Each tine of a hydraulic grab hangs on a pin between two lugs on the grab's tank. Design the lug, 360 a year.

Give radii from the grab's axis and heights from the underside of the tank floor. Pin: 80 mm, at radius 620, height 120. Tank wall: six flats, each with a pair of lugs square to it; outer face at radius 460 in the middle of a flat, from height 20 to 640. Floor: 20 mm thick, six-sided like the tank, its rim at radius 474 in the middle of a side. Deck: underside at height 640, edge at radius 660. Under the floor a bolted cover of radius 280 must come off freely.

The pin is locked from above by a plate with two M12 screws, 70 mm apart, 56 mm above its axis.

With the tines stalled shut, one lug takes 110 kN, pointing outward and about 50° down. Refuse and dirty water are everywhere.

The force pulls outward close to the tank's bottom edge, where a thin wall alone would bulge. So the lug does not end at the wall. A toe hooks under the floor, in to radius 340, and pulls on the floor plate in its own plane; it stays at least 60 mm clear of the cover. At the top the lug runs up the full wall and meets the deck's underside from radius 480 to 620.

I cut it from 25 mm S355. The pin then presses with 110,000 / (80 × 25) = 55 MPa. The eye is 220 mm across, which leaves 140 mm beside the hole and about 31 MPa there.

A step fits round the floor's rim, and small bevels at both ends of the wall seam clear the tank's own welds. The outline is laser-cut. The pin hole is reamed and the two M12 holes are tapped after welding, so that a pair of lugs lines up.

The part in build123d (millimetres):

```python
"""Hinge lug. x is the radius from the grab's axis, y the height; the underside of the tank floor lies at y = 1960."""

import math
from build123d import *

HINGE = (620, 2080)
HINGE_PIN = 80
LUG_T = 25
TANK_FLATS = 920
TANK_LOW = 1980
TANK_TOP = 2600
TANK_DECK_D = 1320
TANK_FLOOR_T = 20
TANK_RIM = 14
KEEPER_W = 40
KEEPER_BITE = 9
KEEPER_PITCH = 70


def sin(a):
    return math.sin(math.radians(a))


def cos(a):
    return math.cos(math.radians(a))


def polar(r, a, centre=(0, 0)):
    return centre[0] + r * cos(a), centre[1] + r * sin(a)


def outline(*corners):
    Polygon(*corners, align=None)


def discs(d, spots, mode=Mode.ADD):
    with Locations(*spots):
        Circle(d / 2, mode=mode)


def holes(d, spots=((0, 0),)):
    discs(d, spots, Mode.SUBTRACT)


def keeper_bolts(pin_d, centre, toward):
    """The two bolts of a keeper plate that lies on that side of its pin."""
    middle = polar(pin_d / 2 - KEEPER_BITE + KEEPER_W / 2 + 5, toward, centre)
    return [polar(side * KEEPER_PITCH / 2, toward + 90, middle) for side in (-1, 1)]


wall, under = TANK_FLATS / 2, TANK_LOW - TANK_FLOOR_T
toe = [(wall + TANK_RIM, TANK_LOW + 6), (wall + TANK_RIM, under), (wall - 120, under), (wall - 120, under - 15), (wall + 20, under - 90)]  # it pulls on the floor
with BuildPart() as piece:
    with BuildSketch():
        outline((wall, TANK_LOW + 20), *toe, polar(110, -45, HINGE), (HINGE[0] + 110, HINGE[1]), (TANK_DECK_D / 2 - 40, TANK_TOP),
                (wall + 20, TANK_TOP), (wall, TANK_TOP - 20))
        discs(220, [HINGE])
        holes(HINGE_PIN, [HINGE])
        holes(12, keeper_bolts(HINGE_PIN, HINGE, 90))
    extrude(amount=LUG_T)

result = piece.part
```
